The clear litter canister of a vacuuming robot is lifted out daily and set back by hand, and this short pipe carries its outgoing air down to the blower at 2.3 kPa of suction. It is fixed in a 32.2 mm hole in the canister's 6 mm acrylic base. Measured down from the base's underside, it passes a plate with a 33.4 mm bore, then an O-ring 32 x 2 in a gland of 35.6 mm diameter that lies from 4 to 6.6 mm deep, then a 33 mm port. Above the base, the soft socket of an air filter, 31.2 mm in bore and 14 mm deep, is pushed over it. We need 400 a year.

Standard acrylic tube of 32 x 2 mm fits the O-ring and glues well to the acrylic base, so the part is a sawn length with one chamfer.

The length is the sum of its three jobs: 10 mm below the base, 6 mm in it and 14 mm above, together 30 mm. The upper part fills the filter's socket, which stretches 0.8 mm over it and seals. Because the pipe is glued to the base, the O-ring's drag pulls on the base when the canister is lifted, and the filter stays put.

The foot is chamfered 0.9 mm over a length of 2.5 mm. It enters at 30.2 mm diameter, smaller than the waiting ring, and so can't nip it. The full diameter begins 7.5 mm below the base, past the gland's end at 6.6, so the ring seals on the cylinder. There it is squeezed from 2 to 1.8 mm, or 10 %.

The model, in CadQuery:

```python
"""Outlet pipe. z = 0 is its foot and z points up; the underside of the canister's base lies at z = 10.
The O-ring under the base drags on this pipe, and not on the filter that is pushed over its top."""

import cadquery as cq

pipe_d = 32
pipe_wall = 2
pipe_lead = (0.9, 2.5)
can_base_t = 6
dock_plate_t = 4
spigot = dock_plate_t + 6
outlet_rise = 14

outlet_length = spigot + can_base_t + outlet_rise

r, (deep, long) = pipe_d / 2, pipe_lead

result = (
    cq.Workplane("XZ")
    .polyline([
        (r - pipe_wall, 0),
        (r - deep, 0),
        (r, long),
        (r, outlet_length),
        (r - pipe_wall, outlet_length),
    ])
    .close()
    .revolve(360, (0, 0), (0, 1))
)
```
